We need the foot of the camera bracket on a small indoor robot car, 8,000 a year. It lies flat on a 3 mm deck and holds two upright plates.

Take the bracket's centre as datum, x fore and aft, y across. The deck has four 3.2 mm holes at x ±10, y ±20.5, for M3 screws from below. The uprights are 3 mm thick and 35.5 long, centred on y ±28.5. Each has two tabs, 9.6 wide and 3 deep, at x ±10, and a captive M3 nut at x = 0 for a screw from below. Under those two screw heads the deck has 6.5 mm holes.

Small circuit boards begin 19 mm behind the centre. If someone holds the camera's top edge while its servo stalls, 0.39 N m acts about the y axis. Children assemble it with a screwdriver and may take it apart again.

Everything that meets this part is flat, and the loads are small: 390 N mm over screws 20 mm apart is about 20 N on a pair. A laser-cut plate of 3 mm acrylic does the job without a tool, and its thickness matches the 3 mm tabs, which end flush and let it lie flat on the deck.

The outline is 35.5 × 65 mm with 2 mm corners. It matches the uprights' length and stays 1.25 mm short of the boards behind. The four tab slots are 9.9 × 3.3 mm, 0.3 more than the tabs each way, to take up variation in sheet thickness and cut. That leaves 2.35 mm of acrylic outside each slot, the thinnest web in the plate.

Six 3.2 mm holes pass the M3 screws: four to the deck and one midway between each upright's tabs, where it pulls both down evenly. Those two heads drop into the deck's larger holes.

The part in FreeCAD (millimetres):

```python
"""Bracket base."""

import FreeCAD as App
import Part
from FreeCAD import Vector

SIDES = (-1, 1)
SHEET = 3
SLOT_PLAY = 0.3  # takes up variation in the sheet's thickness and the cut
TAB_W = 9.6
M3_CLEAR = 3.2
CORNER_R = 2
BRACKET_D = 35.5
BRACKET_W = 65
BRACKET_HOLES = [(x * 10, y * 20.5) for x in SIDES for y in SIDES]
UPRIGHT_Y = 28.5
UPRIGHT_TAB_X = 10


def holes(places, d):
    return [Part.makeCylinder(d / 2, SHEET + 2, Vector(x, y, -1)) for x, y in places]


def windows(places, w, h):
    return [Part.makeBox(w, h, SHEET + 2, Vector(x - w / 2, y - h / 2, -1)) for x, y in places]


base = Part.makeBox(BRACKET_D, BRACKET_W, SHEET, Vector(-BRACKET_D / 2, -BRACKET_W / 2, 0))
base = base.makeFillet(CORNER_R, [e for e in base.Edges if e.BoundBox.ZLength > SHEET / 2])
base = base.cut(
    holes(BRACKET_HOLES + [(0, side * UPRIGHT_Y) for side in SIDES], M3_CLEAR)
    + windows([(x * UPRIGHT_TAB_X, y * UPRIGHT_Y) for x in SIDES for y in SIDES], TAB_W + SLOT_PLAY, SHEET + SLOT_PLAY)
)

result = base
Part.show(result)
```
